Needed: 50,000 rods a year for a two-part resin gun. Each one pushes the small piston, and is moved only by a yoke at its rear end.

Taking the yoke's front face as zero and measuring forward:
- the yoke is 4.76 mm thick, has an 8.4 mm hole and is locked between two thin M8 × 1 nuts, each 4 mm high;
- a screwed-on cap pushes the piston. Its open end must seat firmly at 304.9 mm, because that sets the mix. It has an M6 thread 8 mm deep, with a 6.6 mm countersink at its mouth;
- the rod slides through an 8.4 mm hole in a painted plate (0.07 mm film).

The piston pushes back with 250 N. The yoke is driven 33 mm to one side, so it can also bend the rod's rear end with up to 8.25 Nm. Rain, dust and resin reach it.

Nothing grips this rod, so it needs strength but no hard skin. I take tempered 42CrMo4 bright bar at 7.938 mm, which runs in the painted 8.4 mm hole with about 0.3 mm of play and takes an M8 × 1 thread on the full bar. If the rod took the yoke's whole moment, the thread root would see 8.25 Nm / 30.5 mm³ = 270 MPa, against about 750 MPa.

The front end is turned down to a 6 mm stub, 6.5 mm long, for the cap's thread. The cap has to seat on the shoulder and not on the last thread, so a groove 1.6 mm wide and 4.6 mm in diameter lies between them. The thrust then passes through the shoulder, and the cap's position doesn't depend on the thread.

With the yoke, the outer nut and 1 mm to spare, the rod is 321.2 mm long. It is zinc-plated.

CAD program (FreeCAD, mm):

```python
"""Follower rod."""

import FreeCAD as App
import Part
from FreeCAD import Vector

BAR_D = 7.938
NUT_H = 4
CRADLE_L = 232
PLATE_T = 3.42
FRONT_X = -PLATE_T - CRADLE_L
PROUD = 1
TIP_CHAMFER, BREAK = 0.7, 0.3
YOKE_X = 81.5
YOKE_T = 4.76
CAP_L = 12
CAP_THREAD = 6
CAP_STUB = 6.5
RELIEF_D, RELIEF_W = 4.6, 1.6  # lets the cap seat on the rod's shoulder
YOKE_BACK = YOKE_X + YOKE_T
ROD_END = YOKE_BACK + NUT_H + PROUD
FOLLOWER_L = ROD_END - (FRONT_X + CAP_L - CAP_STUB)

r, groove = CAP_THREAD / 2, CAP_STUB - RELIEF_W

# corners (radius, z), from the front tip at z = 0
profile = [
    (0, 0),
    (r - TIP_CHAMFER, 0),
    (r, TIP_CHAMFER),
    (r, groove),
    (RELIEF_D / 2, groove),
    (RELIEF_D / 2, CAP_STUB),
    (BAR_D / 2 - BREAK, CAP_STUB),
    (BAR_D / 2, CAP_STUB + BREAK),
    (BAR_D / 2, FOLLOWER_L - TIP_CHAMFER),
    (BAR_D / 2 - TIP_CHAMFER, FOLLOWER_L),
    (0, FOLLOWER_L),
]

wire = Part.makePolygon([Vector(x, 0, z) for x, z in profile + profile[:1]])
result = Part.Face(wire).revolve(Vector(0, 0, 0), Vector(0, 0, 1), 360)
Part.show(result)
```
